Eighteen red light dots form a toy robot's eyes. A window covers them, hides what lies behind when they are dark, and takes the knocks.

Sizes in mm from the head's centre; the front is -y, and the window's middle is at z -3.
- A frame surrounds it, with an opening of 28.8 x 18.8 at y -22 that widens 1° forward. The sides bow out by 0.9.
- Behind the opening the frame has a step of 30 x 20, whose front face is a sphere of 26 radius.
- A black mask, its front a sphere of 24.98 radius, presses from behind.
- The frame's outside is a sphere of 27.05; the window must stay below it.
- Dots: 1.6 across, two groups of 3 x 3, 14 apart.
- It must not come out forward, or crack when the toy falls from a desk.
- Yearly need: 100,000.

Clear, tough and tinted in the mass: that is polycarbonate, injection moulded in polished steel. The dark red passes the red dots and hides the mask.

Front and back are spheres about the head's centre, with radii of 26.6 and 25. The wall is therefore an even 1.6, and the dots aren't distorted from one side to the other. The front lies 0.45 below the frame's sphere, so the frame guards its edge. The middle still meets a flat floor first, and the fall is to be tested.

A flange 0.6 wide and about 1 thick sits in the frame's step. It can't pass the opening, and the mask holds it from behind, so neither glue nor clips are needed, and no glue can creep into view. The sides have about 0.1 of play.

The gate is on the flange, out of sight. A notch there, 4 high, sinks the gate's stub so that it can't foul the frame.

The model, in CadQuery:

```python
"""Lens."""

import math
import cadquery as cq

mould_draft = 1
play = 0.1  # a side, between hard pieces that locate each other
visor_w, visor_h, visor_z, visor_corner, visor_bow = 32, 22, -3, 6.5, 0.9
visor_y, bezel_w = -22, 1.6
lens_flange = 0.6
lens_r = 26.6
lens_gate_x = visor_w / 2 - bezel_w + 0.15
lens_seat_r = 26
lens_back_r = 25


def tan(angle):
    return math.tan(math.radians(angle))


def globe(r):
    """A ball with its poles on X and its seam at the bottom."""
    return cq.Workplane(cq.Plane(origin=(0, 0, 0), xDir=(0, 0, -1), normal=(1, 0, 0))).sphere(r)


def visor_prism(inset, taper=mould_draft):
    """The visor's outline with its bowed sides, inset all round, run along Y; it narrows toward the front by the taper."""
    outlines = []
    for y in (-12, -30):
        less = inset + (visor_y - y) * tan(taper)
        a, b = visor_w / 2 - less, visor_h / 2 - less
        corners = [(sx * (a - visor_bow), visor_z + sz * (b - visor_bow)) for sx, sz in ((1, 1), (-1, 1), (-1, -1), (1, -1))]
        middles = [(0, visor_z + b), (-a, visor_z), (0, visor_z - b), (a, visor_z)]
        outline = (
            cq.Workplane("XZ", origin=(0, y, 0))
            .moveTo(*corners[0])
            .threePointArc(middles[0], corners[1])
            .threePointArc(middles[1], corners[2])
            .threePointArc(middles[2], corners[3])
            .threePointArc(middles[3], corners[0])
            .close()
            .val()
        )
        outlines.append(outline.fillet2D(visor_corner - less, outline.Vertices()))
    return cq.Workplane(obj=cq.Solid.makeLoft(outlines, True))


def make_lens():
    lens = visor_prism(bezel_w + play).intersect(globe(lens_r))
    flange = visor_prism(bezel_w - lens_flange + play).intersect(globe(lens_seat_r - 0.02))
    gate_length = 4
    gate_grow = 2 * gate_length * tan(mould_draft)
    gate = (
        cq.Workplane("XZ", origin=(lens_gate_x + 1, -19, visor_z))
        .rect(2, 4)
        .workplane(offset=gate_length)
        .rect(2 + gate_grow, 4 + gate_grow)
        .loft(ruled=True)
    )
    return lens.union(flange).cut(globe(lens_back_r)).cut(gate)  # sinks the gate's stub


result = make_lens()
```
